This is the moving top of a lifting rail that enters a pallet's tunnel, 227.5 wide and 100 high, and raises the pallet by 60 mm. Sizes are from the rail's middle and from the deck below it.

- It rests on two saddles 116 wide, 398 to 543 each way along the rail, with top faces at 91.6. They have M4 threads at (0, ±486), (±35, ±506) and (±21, ±534).
- It encloses a fixed tray 145.6 wide and 1184 long, whose ends narrow to 90 wide and 72 high. Guide pads on the tray's sides, at height 68, are 153.6 across.
- Friction strips 1 mm thick go on top.
- Up to 8 kN, at worst all at mid-length.
- It must find its way into the tunnel when up to 30 mm off.
- One M6 eye at the middle lifts it off for service.
- 800 a year, for indoor use.

A long, stiff lid with closed sides suits one laser-cut and bent blank of S235, 3.42 thick, powder coated. The top runs on into a slope and nose at each end, and the sides into slanted cheeks, with narrow relief gaps between them.

It is 1200 long, 162 wide and 95 high, so with the strips it passes the tunnel with 4 mm to spare. Over the last 55 mm it narrows to 104 and drops by 18, which leads it into the tunnel. The sides end 4 above the deck and clear the guide pads by 0.8.

The sides also make it a beam. With 8 kN in the middle of the 941 between saddle centres, the moment is 1.88 kN m. On a section modulus of about 14.9 cm³ that is 126 MPa, roughly half the steel's yield.

Ten countersunk M4 holes keep the screw heads below the pallet. The M6 thread is cut straight into the top.

The part in FreeCAD (millimetres):

```python
"""Rail cover."""

import math

import FreeCAD as App
import Part
from FreeCAD import Vector

BOTH = (1, -1)
SHEET = 3.42
CLEAR = {3: 3.4, 4: 4.5, 5: 5.5, 6: 6.6, 8: 9, 10: 11}
RAIL_L = 1200
RAIL_W = 162
RAIL_H = 95
RAIL_GAP = 4
RAIL_TAPER, RAIL_NOSE_W, RAIL_NOSE_DROP, RAIL_BEND = 55, 100, 18, 3.5
RAIL_SCREWS = [(0, 486), (35, 506), (-35, 506), (21, 534), (-21, 534)]
RAIL_EYE = 6  # thread in the cover's middle for a lifting eye, shut by a set screw
ORIGIN = Vector(0, 0, 0)
X, Y, Z = Vector(1, 0, 0), Vector(0, 1, 0), Vector(0, 0, 1)
DOWN = Vector(0, 0, -1)


def sunk(thread):
    """The countersink for an ISO 10642 head."""
    return round(2.24 * thread, 2)


def mirrored(half):
    """Corners on the +x side, from below, closed by their mirror image."""
    return half + [(-x, *rest) for x, *rest in reversed(half)]


def plane(origin, x_dir, z_dir):
    """The placement that lays the XY plane on the given axes."""
    return App.Placement(origin, App.Rotation(x_dir, z_dir.cross(x_dir), z_dir, "ZXY"))


def outline(corners, z):
    """A face at height z through corners (x, y) or (x, y, radius)."""
    points = [Vector(c[0], c[1], z) for c in corners]
    spans = []
    for i, (corner, p) in enumerate(zip(corners, points)):
        r = corner[2] if len(corner) > 2 else 0
        if not r:
            spans.append((p, None, p))
            continue
        a = (points[i - 1] - p).normalize()
        b = (points[(i + 1) % len(points)] - p).normalize()
        angle = a.getAngle(b) / 2
        setback = r / math.tan(angle)
        middle = p + (a + b).normalize() * (r / math.sin(angle) - r)
        spans.append((p + a * setback, middle, p + b * setback))
    edges = []
    for (start, middle, stop), following in zip(spans, spans[1:] + spans[:1]):
        if middle is not None:
            edges.append(Part.Arc(start, middle, stop).toShape())
        edges.append(Part.LineSegment(stop, following[0]).toShape())
    return Part.Face(Part.Wire(edges))


def prism(corners, start, end, place=App.Placement()):
    """Extrudes a list of corners between two heights over a plane."""
    solid = outline(corners, start).extrude(Vector(0, 0, end - start))
    return solid.transformed(place.toMatrix())


def bore(shape, holes):
    """Cuts machined holes; threads are plain, at the major diameter."""
    tools = []
    for x, y, d, sink in holes:
        at = Vector(x, y, RAIL_H)
        tools.append(Part.makeCylinder(d / 2, 2 * SHEET, at, DOWN))
        if sink:
            tools.append(Part.makeCone(sink / 2, d / 2, (sink - d) / 2, at, DOWN))
    return shape.cut(tools)


def folded(path, t, r):
    """The section of bent sheet: path is one face, and the metal lies to the left of it."""
    ways = [Vector(b[0] - a[0], b[1] - a[1], 0).normalize() for a, b in zip(path, path[1:])]
    near, far = [], []
    for (x, y), a, b in zip(path, ways[:1] + ways, ways + ways[-1:]):
        shift, turn = Vector(-a.y - b.y, a.x + b.x, 0) * (t / (1 + a.dot(b))), a.cross(b).z
        radii = (0, 0) if abs(turn) < 1e-9 else (r + t, r) if turn > 0 else (r, r + t)
        near.append((x, y, radii[0]))
        far.append((x + shift.x, y + shift.y, radii[1]))
    return near + far[::-1]


RAIL_SPOTS = [(x, s * y) for s in BOTH for x, y in RAIL_SCREWS]
RAIL_HOLES = [(x, y, CLEAR[4], sunk(4)) for x, y in RAIL_SPOTS] + [(0, 0, RAIL_EYE, 0)]


def make_rail_cover():
    """One blank: the top runs on into slope and nose, the sides into the cheeks."""
    half, end, nose = RAIL_W / 2, RAIL_L / 2, RAIL_NOSE_W / 2
    knee, low, round_ = end - RAIL_TAPER, RAIL_H - RAIL_NOSE_DROP, RAIL_BEND + SHEET
    # Narrow relief gaps part the slope from the cheeks
    straight, fall, draw = knee - 3, RAIL_NOSE_DROP / RAIL_TAPER, (half - nose) / RAIL_TAPER
    under = RAIL_H - SHEET * math.hypot(1, fall) - 0.4
    tilted = plane(Vector(0, knee, RAIL_H), X, Vector(0, fall, 1))
    run = math.hypot(RAIL_TAPER, RAIL_NOSE_DROP)
    slope = prism(
        folded([(end, RAIL_GAP), (end, low), (knee, RAIL_H), (straight, RAIL_H)], SHEET, RAIL_BEND),
        -half, half, plane(ORIGIN, Y, X),
    ).common(prism(
        mirrored([(half - round_, -10), (half - round_, 2), (half - 3, 2), (half - 3, 6),
                  (nose + 2, run - 5.5), (nose + 2, 2 * run)]),
        -RAIL_H, 10, tilted,
    ))

    slanted = plane(Vector(half, knee, 0), Vector(-draw, 1, 0), Vector(1, draw, 0))
    reach = (RAIL_TAPER - SHEET - 0.4) * math.hypot(1, draw)
    cheek = prism(
        folded([(half, straight), (half, knee), (nose, end)], SHEET, RAIL_BEND), RAIL_GAP, RAIL_H
    ).common(prism(
        [(-10, RAIL_GAP), (reach, RAIL_GAP), (reach, under - fall * (RAIL_TAPER - SHEET - 0.4), 4),
         (3, under - 3 * fall), (3, RAIL_H - round_), (-10, RAIL_H - round_)],
        -20, 10, slanted,
    ))

    cover = prism(
        folded([(half, RAIL_GAP), (half, RAIL_H), (-half, RAIL_H), (-half, RAIL_GAP)], SHEET, RAIL_BEND),
        -straight, straight, plane(ORIGIN, X, -Y),
    )
    flaps = [slope, cheek, cheek.mirror(ORIGIN, X)]
    flaps += [flap.mirror(ORIGIN, Y) for flap in flaps]
    cover = cover.multiFuse(flaps).removeSplitter()
    return bore(cover, RAIL_HOLES)


result = make_rail_cover()
Part.show(result)
```
